The left front wheel of our toy car needs a mount that also closes the wheel arch from behind. It fits into the hollow left leg.

Take the wheel's axis as datum, 21 mm above the floor, with x backward and z up. Distances w run outward from the car's middle.

- Wheel: 42 mm across, from w 33 to 47. It turns freely on a fixed 2.5 mm steel stub axle, with its bore from w 36 to 41.4. The stub's tip reaches in to w 29.6.
- Leg: three screw bosses for 2.6 mm screws, driven from inboard, end at w 37.1. They stand at (-26, 7.5), (-17.5, 22) and (30, 13).
- Head: beside the wheel, its side reaches out to w 28.2 and moves past.
- Arm: its hand lies inboard of the rear boss, reaches out to w 31.5 and swings past. Its fingers come within 24.4 mm of the wheel's axis.

The worst load is a child's 70 N pull outward on the wheel. Indoor use; 200,000 a year.

A shallow ABS cup does both jobs. It is moulded with a 2 mm floor and a 1.46 mm wall. The floor's back lies at w 29.6, 1.4 mm clear of the head, and its front 1.4 mm clear of the tyre.

The cup's outer radius is 23.9 mm, but the axle is only 21 mm above the floor. A full cup would scrape, so it is cut away from 7.5 mm below the axle, and from higher up at the front and rear.

The stub is pressed into a 6 mm boss. With the floor, this gives a 2.46 mm bore 6.2 mm long, of which 5.9 mm grips, as the stub's tip has a 0.3 mm chamfer. Whether it holds 70 N has to be tested.

Three ears, 2 mm thick, lie against the leg's bosses and broaden toward the cup. The rear screw is the farthest from the axle, 33 mm against 27 and 28, so its ear is thickened to 3.9 mm, with a recess for the screw's head. The wall leans 3.5° to leave the mould.

The part in CadQuery (millimetres):

```python
"""Left wheel cover. Here z counts from the floor, so the wheel's axis lies at z = 21, and w runs toward -y."""

import math
import cadquery as cq

WALL = 2
DRAFT = 1
CLEAR_D = 2.9
WELL_D = 5.6
AXLE_GRIP = 2.46
WHEEL_D = 42
FRONT_AXLE = (0, WHEEL_D / 2)
WHEEL_BORE_W = (36, 41.4)
WING_SCREWS, WHEEL_COVER_SCREW, WHEEL_COVER_SEAT, EAR_THICK, EAR_RIB_W = [(-26, 28.5), (-17.5, 43)], (30, 34), 37.1, 2, 33.2
WHEEL_COVER_SCREWS, COVER_HOLES = [*WING_SCREWS, WHEEL_COVER_SCREW], [(-8, 19), (8, 19)]
LINER_R = 23.9
LINER_W = 29.6
LINER_DRAFT = 3.5


def flank(w):
    return cq.Workplane("XZ", origin=(0, -w, 0))


def polar(centre, radius, angle):
    return centre[0] + radius * math.cos(math.radians(angle)), centre[1] + radius * math.sin(math.radians(angle))


def bearing(a, b):
    """The direction from a to b, in degrees."""
    return math.degrees(math.atan2(b[1] - a[1], b[0] - a[0]))


def grown(points, by):
    """The clockwise outline moved outward."""
    spots = [cq.Vector(*p) for p in points]
    moved = []
    for k, spot in enumerate(spots):
        before = (spot - spots[k - 1]).normalized()
        after = (spots[(k + 1) % len(spots)] - spot).normalized()
        spot = spot + cq.Vector(0, 0, 1).cross(before + after) * (by / (1 + before.dot(after)))
        moved.append((spot.x, spot.y))
    return moved


def outline(plane, points, corners, radius):
    """The closed outline through the points, with the numbered corners rounded."""
    spots = [cq.Vector(*p) for p in points]
    path = plane.moveTo(*points[0])
    for k in range(1, len(spots)):
        if k not in corners:
            path = path.lineTo(*points[k])
            continue
        before = (spots[k] - spots[k - 1]).normalized()
        after = (spots[(k + 1) % len(spots)] - spots[k]).normalized()
        reach = radius * math.tan(before.getAngle(after) / 2)
        start, end = spots[k] - before * reach, spots[k] + after * reach
        path = path.lineTo(start.x, start.y).tangentArcPoint((end.x, end.y), relative=False)
    return path.close()


def post(at, d, a, b, draft=DRAFT):
    """A round boss or hole of diameter d at level a, which narrows toward level b."""
    end = d - 2 * abs(b - a) * math.tan(math.radians(draft))
    return cq.Solid.makeCone(d / 2, end / 2, abs(b - a), cq.Vector(at[0], -a, at[1]), cq.Vector(0, a - b, 0))


def bores(points, d):
    return flank(25).pushPoints(points).circle(d / 2).extrude(15)


def cover_ear(plane, at, grow=0):
    """The outline that wraps round the screw's eye and a broad root on the liner."""
    root = polar(FRONT_AXLE, LINER_R - 3, bearing(FRONT_AXLE, at))
    r, root_r = 3 + grow, 6.4 + grow
    way = bearing(at, root)
    turn = math.degrees(math.acos((r - root_r) / math.dist(at, root)))
    return (
        plane.moveTo(*polar(at, r, way + turn))
        .threePointArc(polar(at, r, way + 180), polar(at, r, way - turn))
        .lineTo(*polar(root, root_r, way - turn))
        .threePointArc(polar(root, root_r, way), polar(root, root_r, way + turn))
        .close()
    )


def wheel_opening():
    """The drafted room for the wheel, below the liner's arch."""
    points = [(-32, -5), (-32, 25), (-21, 25), (-12, 13.5), (14, 13.5), (21, 19), (32, 19), (32, -5)]
    deep = WHEEL_COVER_SEAT + 1 - (LINER_W - 1)
    by = deep * math.tan(math.radians(DRAFT))
    near = outline(flank(LINER_W - 1), points, (3, 4), 4)
    return outline(near.workplane(offset=deep), grown(points, by), (3, 4), 4 - by).loft(ruled=True)


def make_left_wheel_cover():
    """The wheel's well, which carries its stub axle. Three broad ears hold it; the long one is ribbed up to its screw's head."""
    back = WHEEL_COVER_SEAT - EAR_THICK
    rib = cover_ear(flank(back), WHEEL_COVER_SCREW, -0.2).workplane(offset=EAR_RIB_W - back)
    rib = cover_ear(rib, WHEEL_COVER_SCREW, -0.3).loft(ruled=True)
    rib = rib.cut(cq.Workplane(obj=post(WHEEL_COVER_SCREW, WELL_D + 0.4, back, EAR_RIB_W, -DRAFT)))

    cover = cq.Workplane(obj=post(FRONT_AXLE, 2 * LINER_R, WHEEL_COVER_SEAT, LINER_W, LINER_DRAFT))
    for at in WHEEL_COVER_SCREWS:
        cover = cover.union(cover_ear(flank(back), at).extrude(EAR_THICK))
    return (
        cover.union(rib)
        .cut(cq.Workplane(obj=post(FRONT_AXLE, 2 * (LINER_R - 1.4), WHEEL_COVER_SEAT + 1, LINER_W + WALL, LINER_DRAFT)))
        .cut(wheel_opening())
        .union(cq.Workplane(obj=post(FRONT_AXLE, 6, LINER_W + 1, WHEEL_BORE_W[0] - 0.2)))
        .cut(bores([FRONT_AXLE], AXLE_GRIP))
        .cut(bores(WHEEL_COVER_SCREWS, CLEAR_D))
        .cut(bores(COVER_HOLES, 2.4))
    )


result = make_left_wheel_cover()
```
